A belt-driven machine needs a carrier on which its servo motor can be moved to tension the belt. Datum: the motor's axis and the face it seats on, z = 0; +x points to the driven pulley, +z to the shaft end.

- Motor: pilot 110 h7, 6 mm high. Four M8 × 25 screws come from behind on a 145 mm circle, at 45 degrees, through 14 mm of flange and washer.
- Machine: M8 screws at (-78, ±60.5) and (88, ±18) at mid-travel; at least 18 mm of travel along x.
- An M8 adjusting screw pulls toward -x on the centreline, at z = 9.5.
- Belt: its runs leave toward +x at y = ±33 to ±40 and spread toward a larger pulley. Their edges may come to z = 24 and want 8 mm of air.
- Pull 490 N at z = 47.5, torque 15.2 N m.
- Room: x from -120 to 125, y ±80.
- 3,000 a year, in oily air.

The carrier is a thick flat piece with threads in its face and edge, so I flame-cut it from S235 and mill it.

It is 19 mm thick. The M8 adjusting thread in its edge then keeps 5.5 mm of steel on either side, and the motor's screws engage 11 mm. The 110.05 mm bore centres the pilot.

Four slots of 30 × 9 mm give 21 mm of travel. The edge thread is 30 mm deep, so a screw that starts 5 mm in can follow all of it.

At 19 mm the front face would lie only 5 mm from the belt's edge. A groove 4.5 mm deep under each run makes that 9.5 mm. It spans y = 31 to 52, for runs that spread. The rest keeps its full thickness.

The far corners are stepped and cut at 45 degrees. There is one more M8 hole between the far slots.

The part in build123d (millimetres):

```python
"""Plate."""

import math
from build123d import *

LEAD_IN = 0.5
PITCH = {2: 0.4, 3: 0.5, 4: 0.7, 5: 0.8, 6: 1, 8: 1.25}
PILOT_D = 110
BOLT_CIRCLE = 145
PLATE_T, PLATE_HALF, PLATE_NEAR, PLATE_FAR, PLATE_CORNER = 19, 70, 99, 112, 4
PLATE_BORE = PILOT_D + 0.05  # F7
STEP_X, STEP_Y, STEP_R, END_HALF, END_R = 54, 57, 7, 24, 6
SLOT_L, SLOT_W = 30, 9
NEAR_SLOT, FAR_SLOT, FAR_HOLE = (-78, 60.5), (88, 18), 88
BELT_GROOVE, BELT_GROOVE_DEPTH, BELT_GROOVE_R = (31, 52), 4.5, 1.5
PLATE_SINK, JACK_SINK = 9, 10
JACK_THREAD, JACK_DRILLED = 30, 35  # the jack screw follows the slots' whole travel


def polar(r, angle):
    return r * math.cos(math.radians(angle)), r * math.sin(math.radians(angle))


def lean(depth, degrees=1.5):
    return abs(depth) * math.tan(math.radians(degrees))


MOTOR_BOLTS = [polar(BOLT_CIRCLE / 2, 45 + 90 * k) for k in range(4)]
PLATE_HOLES = [*MOTOR_BOLTS, (FAR_HOLE, 0)]
PLATE_SLOTS = [(x, side * y) for x, y in (NEAR_SLOT, FAR_SLOT) for side in (1, -1)]
DOWN = (Align.CENTER, Align.CENTER, Align.MAX)


def outline(points, plane=Plane.XY):
    """A face through the points; a third number rounds that corner."""
    with BuildSketch() as sketch:
        with BuildLine():
            Polyline(*[p[:2] for p in points], close=True)
        make_face()
        for x, y, r in [p for p in points if len(p) == 3]:
            fillet(sketch.vertices().sort_by_distance((x, y, 0))[0], r)
    face = sketch.face()
    return plane * (face if face.normal_at().Z > 0 else -face)


def section(points):
    """Half of a round piece, as (radius, z)."""
    return outline(points, Plane.XZ)


def tapped(d, thread, drilled):
    """A blind tapped hole below z = 0, with the rest of its tap drill and the drill's point."""
    r = (d - PITCH[d]) / 2
    with BuildPart() as hole:
        revolve(section([(0, 0), (d / 2, 0), (d / 2, -thread), (r, -thread), (r, -drilled), (0, -drilled - lean(r, 20))]), Axis.Z)
    return hole.part


_upper = [(-PLATE_NEAR, PLATE_HALF - PLATE_CORNER), (PLATE_CORNER - PLATE_NEAR, PLATE_HALF), (STEP_X, PLATE_HALF), (STEP_X, STEP_Y, STEP_R),
          (PLATE_FAR + END_HALF - STEP_Y, STEP_Y, END_R), (PLATE_FAR, END_HALF, END_R)]
PLATE_OUTLINE = _upper + [(p[0], -p[1], *p[2:]) for p in reversed(_upper)]

with BuildPart() as plate:
    with BuildSketch():
        add(outline(PLATE_OUTLINE))
        Circle(PLATE_BORE / 2, mode=Mode.SUBTRACT)
        with Locations(*PLATE_SLOTS):
            SlotOverall(SLOT_L, SLOT_W, mode=Mode.SUBTRACT)
    extrude(amount=PLATE_T)
    rear, front = plate.faces().sort_by(Axis.Z)[0], plate.faces().sort_by(Axis.Z)[-1]
    chamfer([*front.edges(), *rear.outer_wire().edges(), *rear.inner_wires().sort_by(SortBy.LENGTH)[-1].edges()], LEAD_IN)
    with Locations(*[(x, y, PLATE_T) for x, y in PLATE_HOLES]):
        CounterSinkHole(8 / 2, PLATE_SINK / 2, counter_sink_angle=90)
    (low, high), floor, brim = BELT_GROOVE, PLATE_T - BELT_GROOVE_DEPTH, PLATE_T - LEAD_IN
    groove = [(low - 2 * LEAD_IN, PLATE_T + LEAD_IN), (low, brim), (low, floor, BELT_GROOVE_R), (high, floor, BELT_GROOVE_R), (high, brim), (high + 2 * LEAD_IN, PLATE_T + LEAD_IN)]
    for side in (1, -1):  # room for the belt's two runs
        extrude(outline([(side * p[0], *p[1:]) for p in groove], Plane.YZ), PLATE_FAR, mode=Mode.SUBTRACT)
    with Locations(Location((-PLATE_NEAR, 0, PLATE_T / 2), (0, -90, 0))):  # for the jack screw that tightens the belt
        add(tapped(8, JACK_THREAD, JACK_DRILLED), mode=Mode.SUBTRACT)
        Cone(0, JACK_SINK / 2, JACK_SINK / 2, align=DOWN, mode=Mode.SUBTRACT)

result = plate.part
```
